One end of an earthed collector roller runs in this upright, at up to 3,800 rpm and 50 °C, with about 10 N on the bearing; collector current must not return through the bearing. The roller's axis is the datum and lies 79 mm above a base plate with M5 threads at x ±56 mm and 4 mm dowels, standing 6 mm proud, at x ±14, all 10 mm behind the face toward the roller. On that face lies the 46 mm flange of a steel sleeve, 30 mm in diameter and 7.5 mm long, with M3 threads at x ±19; it holds a 26 x 8 mm bearing that needs a shoulder behind its outer ring, a coupling guard, 46 mm in bore and centred on the axis, begins 21 mm behind the face, and 50 uprights are needed a year.

Acetal insulates, so no current can pass from the bearing's outer ring to the base, and at 10 N its strength is no issue. Its growth with heat is. Over 30 K a 30 mm bore opens about 0.10 mm and the steel sleeve grows 0.015 mm, so I bore the seat 0.09 mm under size; at nominal sizes it is still just tight at 50 °C.

The seat is 8 mm deep and ends in a 22 mm bore, which leaves a 2 mm shoulder behind the bearing's ring. Two 3.4 mm holes run right through, so screws from behind pull the flange home.

The upright is 20 mm thick, short of the guard, and 92 mm wide. Ears 16 mm high take the M5 screws. Outline and seat are milled from plate in one set-up, and the foot's holes are set out from the seat.

The model, in OpenSCAD:

```openscad
// Rear support.

$fn = 96;
eps = 0.01;

BAR = 40;  // slot 8 profiles 40 x 40 and 40 x 60
DECK_BAR = 60;
FRAME_Z = 66;
BAY_H = 160;
DECK_Z = FRAME_Z + BAR + BAY_H + DECK_BAR;
ROLLER_Z = 415;
BEARING_W = 8;
BEARING_LIP = 22;
SLEEVE_D = 30;
PLASTIC_PRESS = 0.09;
ROLLER_BASE_T = 10;
AXIS_H = ROLLER_Z - DECK_Z - ROLLER_BASE_T;
EAR_W = 18;
EAR_H = 16;
EAR_SCREW = 10;
DOWEL_X = 14;
DOWEL_D = 4;
DOWEL_L = 12;
CAP_SCREW = 19;
CLEAR_3 = 3.4;
CLEAR_5 = 5.5;

thick = 20;
half = 46;  // half width
top = 40;
corner = 12;
ear_fillet = 3.5;
lead_in = 0.3;

// The holes start at z = 0 and go up.
module through_hole(d, depth) {
    translate([0, 0, -eps])
        cylinder(d = d, h = depth + 2 * eps);
}

module bore(d, depth) {
    rotate_extrude()
        polygon([
            [0, -eps],
            [d / 2 + lead_in + eps, -eps],
            [d / 2, lead_in],
            [d / 2, depth],
            [0, depth]
        ]);
}

module ream(d, depth) {
    pilot = d - 0.2;  // drill that goes before the reamer
    rotate_extrude()
        polygon([
            [0, -eps],
            [d / 2 + lead_in + eps, -eps],
            [d / 2, lead_in],
            [d / 2, depth],
            [pilot / 2, depth],
            [pilot / 2, depth + 1],
            [0, depth + 1 + 0.3 * pilot]
        ]);
}

module support_holes() {
    for (x = [-1, 1] * (half + EAR_SCREW))
        translate([x, thick / 2, -AXIS_H])
            through_hole(CLEAR_5, EAR_H);
    for (x = [-DOWEL_X, DOWEL_X])
        translate([x, thick / 2, -AXIS_H])
            ream(DOWEL_D, DOWEL_L / 2 + 1);
}

// From the face that looks at the roller: the sleeve's seat, the bore beyond it and the ways of two screws.
module sleeve_seat() {
    rotate([-90, 0, 0]) {
        bore(SLEEVE_D - PLASTIC_PRESS, BEARING_W);
        through_hole(BEARING_LIP, thick);
        for (x = [-CAP_SCREW, CAP_SCREW])
            translate([x, 0, 0])
                through_hole(CLEAR_3, thick);
    }
}

module outline() {
    offset(r = -ear_fillet) offset(delta = ear_fillet)
        union() {
            translate([-half - EAR_W, -AXIS_H])
                square([2 * (half + EAR_W), EAR_H]);
            translate([-half, -AXIS_H])
                square([2 * half, AXIS_H + top - corner]);
            hull()
                for (x = [-1, 1] * (half - corner))
                    translate([x, top - corner])
                        circle(corner);
        }
}

difference() {
    translate([0, thick, 0])
        rotate([90, 0, 0])
            linear_extrude(thick)
                outline();
    support_holes();
    sleeve_seat();
}
```
